Twelve places on each robot need the same small link between a flat plate and a cover standing square to it. That makes 240 a year.

Use the line where the plate's face meets the cover's inner face as datum. The plate has an M4 thread 17 mm back from the cover. The cover's M4 screw comes through from outside, 12 mm from the plate, and there is no access behind it once the cover is on. The link is fitted first and stays on when covers come off for service, so the cover screw must find a lasting thread.

Allow for a pull of 65 N on one link, outward at the cover screw. Keep within 30 mm along the cover and 25 mm back from it. At two of the places a lamp shelf lies 20 mm off the plate, and the link must stay clear beneath it. Dry inside, with occasional disinfectant mist.

A folded angle does this with two holes and one bend. I use 2 mm mild steel: laser-cut, folded, tumbled and zinc plated against the mist.

The pull bends the corner by 65 N × 12 mm = 780 N mm. A 28 mm wide strip, 2 mm thick, has a section modulus of 18.7 mm³, so the stress is 42 MPa against a yield of 235.

The foot is 24 mm long with a 4.5 mm hole at 17, which leaves a driver clear of the upright flange. The flange is 19 mm high. Its 5.4 mm hole takes a pressed-in M4 nut, because nobody can hold a loose one behind the cover. The nut is 7.9 mm across and its hole sits at 12 mm, so its rim stays 4 mm clear of the bend.

A 20 mm flange would have no gap under the lamp shelf, and one folded slightly long would push the shelf up. The 19 mm flange leaves 1 mm under the shelf, and 3 mm from the nut's rim to the flange's edge.

CAD program (OpenSCAD, mm):

```openscad
// Cover tab.

$fn = 96;

SHEET = 2;
FLANGE_H = 19;  // stays 1 below the lamp shelf
FLANGE_HOLE = 12;
TAB_W = 28;
TAB_FOOT = 24;
TAB_HOLE = 17;
CLEAR_4 = 4.5;
CLINCH_HOLE = 5.4;

// Points on an arc about c, from angle a0 to a1.
function arc(c, r, a0, a1, n = $fn / 4) =
    [for (i = [0 : n]) let (a = a0 + (a1 - a0) * i / n) c + r * [cos(a), sin(a)]];

// Bent sheet: the foot runs along -x and the flange up z; r is the inside radius.
module folded(foot, height, width, t, r) {
    c = [-r - t, r + t];
    rotate([90, 0, 0])
        linear_extrude(width, center = true)
            polygon(concat(
                [[-foot, 0]],
                arc(c, r + t, -90, 0),
                [[0, height], [-t, height]],
                arc(c, r, 0, -90),
                [[-foot, t]]
            ));
}

difference() {
    folded(TAB_FOOT, FLANGE_H, TAB_W, SHEET, SHEET);
    translate([-TAB_HOLE, 0, -1])
        cylinder(d = CLEAR_4, h = SHEET + 2);
    translate([-SHEET - 1, 0, FLANGE_HOLE])
        rotate([0, 90, 0])
            cylinder(d = CLINCH_HOLE, h = SHEET + 2);
}
```
